This is the removable right side of a benchtop spin coater's cabinet, the way in for service. Datum: spindle axis and cabinet underside; y rear, z up, in mm.

The cabinet runs from y −322 to 178 and is 183 high. Its 1.21 mm front sheet rises 42, then leans back at 45° for 203, and ends sideways at this panel's inner face, so that this panel's front edge shows beside it.

Threads M3 wait behind it at z 9, y −292 to 148 in steps of 110, and at y 169.5, z 20, 95 and 170. The front sheet's side flange rests on two 4 mm pins on this panel, at y −259, z 92 and y −188, z 163; a leaning hand puts 150 N there.

A bowl block covers the top. Two M4 screws pass down from it at y ±150, 10 in from the outer face, and stay put while the panel slides out sideways. Between y −168.5 and 158.5 there is room above the deck, 20.5 wide and 2 deep, for a top edge.

There is mains in the cabinet, so this panel is earthed: a lead from a stud in the base ends on a 6.3 mm tab on its inner face, at y 118, z 95.5.

Cooling air, up to 40 m³/h, leaves here; protection IP20. Yearly number: 200.

A flat side with one fold is enough, so this is 1.21 mm DC01, laser cut, brushed, folded and powder coated. The outline follows the front sheet's inner face up the nose and the slope.

Eight 3.4 mm holes match the M3 threads. Along the top a 20 mm flange, from y −168 to 158, stiffens the edge and lies 0.8 mm clear of the deck. Two notches, 8 mm wide and open toward the inside, let it slide out past the bowl's screws while they stay tight.

Air leaves through sixty slots of 40 × 3 mm, in two rows of six groups. Their open area is about 7,000 mm², so 40 m³/h passes at 1.6 m/s. At 3 mm they are far too narrow for a finger.

The front pins are welded on at plain places between the slots and the sloped edge. If one pin took all 150 N, its shear stress would be 150 / 12.6 = 12 MPa.

The earth tab is welded on too, on the plain strip between the two rows of slots, and is masked from the powder. The screws alone can't be trusted to earth a coated panel.

The part in CadQuery (millimetres):

```python
"""Right panel."""

from math import cos, radians, sin, tan
import cadquery as cq

CLEAR = {3: 3.4, 4: 4.5, 5: 5.5, 6: 6.6, 8: 9}
WIDTH = 340
DEPTH = 500
CABINET_H = 183
REAR = 178
FRONT = REAR - DEPTH
SHEET = 1.21
BEND_R = 1.5
RELIEF = 2
DECK_FLANGE = 20
NOSE_H, SLOPE_ANGLE, SLOPE_L = 42, 45, 203
DECK_SPAN = (-168, REAR - DECK_FLANGE)
VENT_SLOT, VENT_FIRST, VENT_ROW_PITCH = (40, 3), (-153, 34.5), 90
VENT_SLOTS, VENT_PITCH, VENT_GROUPS, VENT_GROUP_PITCH = 5, 8, 6, 55
LOW_SCREW_FIRST, LOW_SCREW_PITCH, LOW_SCREW_COUNT = (FRONT + 30, 9), 110, 5
REAR_SCREW_FIRST, REAR_SCREW_PITCH, REAR_SCREW_COUNT = (REAR - 8.5, 20), 75, 3
SIDE_LOW_SCREWS = [(LOW_SCREW_FIRST[0] + LOW_SCREW_PITCH * i, LOW_SCREW_FIRST[1]) for i in range(LOW_SCREW_COUNT)]
SIDE_REAR_SCREWS = [(REAR_SCREW_FIRST[0], REAR_SCREW_FIRST[1] + REAR_SCREW_PITCH * i) for i in range(REAR_SCREW_COUNT)]
CHAMBER_SCREWS = [(x, y) for x in (-160, 160) for y in (-150, 150)]
PANEL_NOTCH_W = 8  # the right panel's flange slides out past the chamber's screws

RIGHT_CHAMBER_SCREWS = CHAMBER_SCREWS[2:]


def flange(start, end, bend_h, leg):
    """A square bend and its leg, folded away from the sheet's outer face."""
    outer = BEND_R + SHEET
    top, mid = bend_h + outer, sin(radians(45))
    return (
        cq.Workplane("YZ", origin=(start, 0, 0))
        .moveTo(bend_h, 0)
        .threePointArc((bend_h + outer * mid, -outer + outer * mid), (top, -outer))
        .lineTo(top, -leg)
        .lineTo(top - SHEET, -leg)
        .lineTo(top - SHEET, -outer)
        .threePointArc((bend_h + BEND_R * mid, -outer + BEND_R * mid), (bend_h, -SHEET))
        .close()
        .extrude(end - start)
    )


def side_wall():
    """The vented side with its top flange; x is the machine's y, and the outer face is z = 0."""
    run, rise = cos(radians(SLOPE_ANGLE)), sin(radians(SLOPE_ANGLE))
    setback = BEND_R + SHEET
    edge, (start, end), bend_h = FRONT + SHEET, DECK_SPAN, CABINET_H - setback
    knee_h = NOSE_H - SHEET * tan(radians(SLOPE_ANGLE / 2))
    tip_y, tip_h = FRONT + SLOPE_L * run + SHEET * rise, NOSE_H + SLOPE_L * rise - SHEET * run
    vents = [
        (VENT_FIRST[0] + VENT_GROUP_PITCH * i, VENT_FIRST[1] + VENT_ROW_PITCH * row + VENT_PITCH * j)
        for row in range(2)
        for i in range(VENT_GROUPS)
        for j in range(VENT_SLOTS)
    ]
    wall = (
        cq.Workplane("XY")
        .polyline([(edge, 0), (REAR, 0), (REAR, CABINET_H), (end, CABINET_H), (end, bend_h), (start, bend_h), (start, CABINET_H),
                   (tip_y + tip_h - CABINET_H, CABINET_H), (tip_y, tip_h), (edge, knee_h)])
        .close()
        .extrude(-SHEET)
        .pushPoints([(start - RELIEF / 2, CABINET_H), (end + RELIEF / 2, CABINET_H)])
        .slot2D(2 * (setback + RELIEF), RELIEF, 90)
        .cutBlind(-SHEET)
        .pushPoints(vents)
        .slot2D(*VENT_SLOT)
        .cutBlind(-SHEET)
    )
    return wall.union(flange(start, end, bend_h, DECK_FLANGE))


screw_holes = (
    cq.Workplane("XY")
    .pushPoints(SIDE_LOW_SCREWS + SIDE_REAR_SCREWS)
    .circle(CLEAR[3] / 2)
    .extrude(-SHEET)
)

notches = (
    cq.Workplane("XZ", origin=(0, CABINET_H, 0))
    .pushPoints([(y, x - WIDTH / 2 - DECK_FLANGE / 2) for x, y in RIGHT_CHAMBER_SCREWS])
    .slot2D(DECK_FLANGE + PANEL_NOTCH_W, PANEL_NOTCH_W, 90)
    .extrude(SHEET)
)

result = side_wall().cut(screw_holes).cut(notches)
```
